We need the support for the guide robot's two batteries, 20 a year. Each battery is 197 wide, 165 long and 170 high and weighs 13.8 kg. They stand one behind the other, centred at y = -68 and 98 (y runs rearward from the robot's centre, heights are from the floor).

The support rests on six M6 posts, tops at 198, at x = ±119 and y = -130, 100 and 330. Two drive motors swing up to 158 below it; the deck above has its underside at 407.

A technician lifts each battery in from the rear and pushes it forward, without seeing the far end. A strap then holds both down. Its front tongue, 30 wide and 3 thick, has its underside at 351. Its rear end is screwed to a post 180 long that stands on your part at x = 0, y = 187.

The strap's post fixes the floor: 351 - 180 = 171. Its underside is then at 168, 10 mm above the motors at full rise.

At 20 a year I laser-cut 3 mm aluminium and fold it. The section is a chute 199 wide inside, 1 mm of play on each side of a battery, so the batteries steer themselves home. The sides rise 30 mm and turn outward into flanges on the six posts. They are also the beams: with half a battery's weight, 68 N, at the middle of a 230 mm span, a 3 x 30 web sees about 9 N/mm².

The front wall stops the first battery with 1 mm of play. It rises 195 mm and has a slot 31 wide whose top edge holds the strap's tongue down. The sides begin 12 mm behind this wall, so that the bends don't run into each other. The rear stays open toward the technician. A hole of 8.75 at y = 187 takes a clinch nut for the strap's post.

The model, in OpenSCAD:

```openscad
// Battery tray. A chute with a front wall: the batteries slide in along it from its open rear.
//
// x and y are the robot's; z = 0 is the top of the tray's floor, 171 above the ground.

$fn = 96;

CLINCH_6 = 8.75;
CHASSIS_Z = 100;
CHASSIS_T = 8;
BASE = CHASSIS_Z + CHASSIS_T;
SHEET = 3;
TRAY_SPACER = 90;
STRAP_SPACER = 180;
BATTERY = [197, 165, 170];
BATTERY_YS = [-68, 98];
TRAY_PLAY = 1;
// its floor bridges the motors and runs back past the rear posts
TRAY_Z = 171;
TRAY_END = 350;
TRAY_X = 119;
TRAY_YS = [-130, 100, 330];
STRAP_Y = 187;
TONGUE_W = 30;
SIDES = [1, -1];

// Through holes of one diameter.
module holes(d, places, depth = 60) {
    for (p = places)
        translate(p) cylinder(d = d, h = depth, center = true);
}

TRAY_HOLES = [for (s = SIDES, y = TRAY_YS) [s * TRAY_X, y]];

function unit(v) = v / norm(v);
function right_of(v) = [v.y, -v.x] / norm(v);

// The arc of a square bend at p, on the line or on the far face of the sheet.
function bend(a, p, b, t, far) =
    let (u = unit(a - p), v = unit(b - p),
         r = cross(p - a, b - p) > 0 ? t : 2 * t,
         arc_r = far ? 3 * t - r : r,
         steps = $fn / 4)
    [for (i = [0:steps])
        p + (u + v) * r - arc_r * (v * cos(90 * i / steps) + u * sin(90 * i / steps))];

// One face of a bent strip, from end to end.
function strip_face(line, t, far) =
    let (n = len(line) - 1, by = far ? t : 0)
    [
        line[0] + by * right_of(line[1] - line[0]),
        for (k = [1:n - 1]) each bend(line[k - 1], line[k], line[k + 1], t, far),
        line[n] + by * right_of(line[n] - line[n - 1])
    ];

// The section of a strip bent with an inside radius of one thickness; the metal lies right of the line.
module folded(line, t) {
    near = strip_face(line, t, false);
    far = strip_face(line, t, true);
    polygon(concat(near, [for (i = [len(far) - 1:-1:0]) far[i]]));
}

TRAY_FRONT = BATTERY_YS[0] - BATTERY[1] / 2 - TRAY_PLAY;

x = BATTERY[0] / 2 + TRAY_PLAY;
edge = TRAY_X + 9;
ledge = BASE + TRAY_SPACER + SHEET - TRAY_Z;

module tray() {
    difference() {
        union() {
            // chute
            translate([0, TRAY_END, 0])
                rotate([90, 0, 0])
                    linear_extrude(TRAY_END - TRAY_FRONT - 12)
                        folded([[-edge, ledge], [-x, ledge], [-x, 0], [x, 0], [x, ledge], [edge, ledge]], SHEET);
            // front wall
            translate([-75, 0, 0])
                rotate([90, 0, 90])
                    linear_extrude(150)
                        folded([[TRAY_FRONT, STRAP_SPACER + 15], [TRAY_FRONT, 0], [0, 0]], SHEET);
        }
        // slot for the strap's tongue
        translate([-(TONGUE_W + 1) / 2, TRAY_FRONT - 5, STRAP_SPACER - 1])
            cube([TONGUE_W + 1, 10, SHEET + 1]);
        holes(6.6, TRAY_HOLES, 100);
        holes(CLINCH_6, [[0, STRAP_Y]], 100);
    }
}

tray();
```
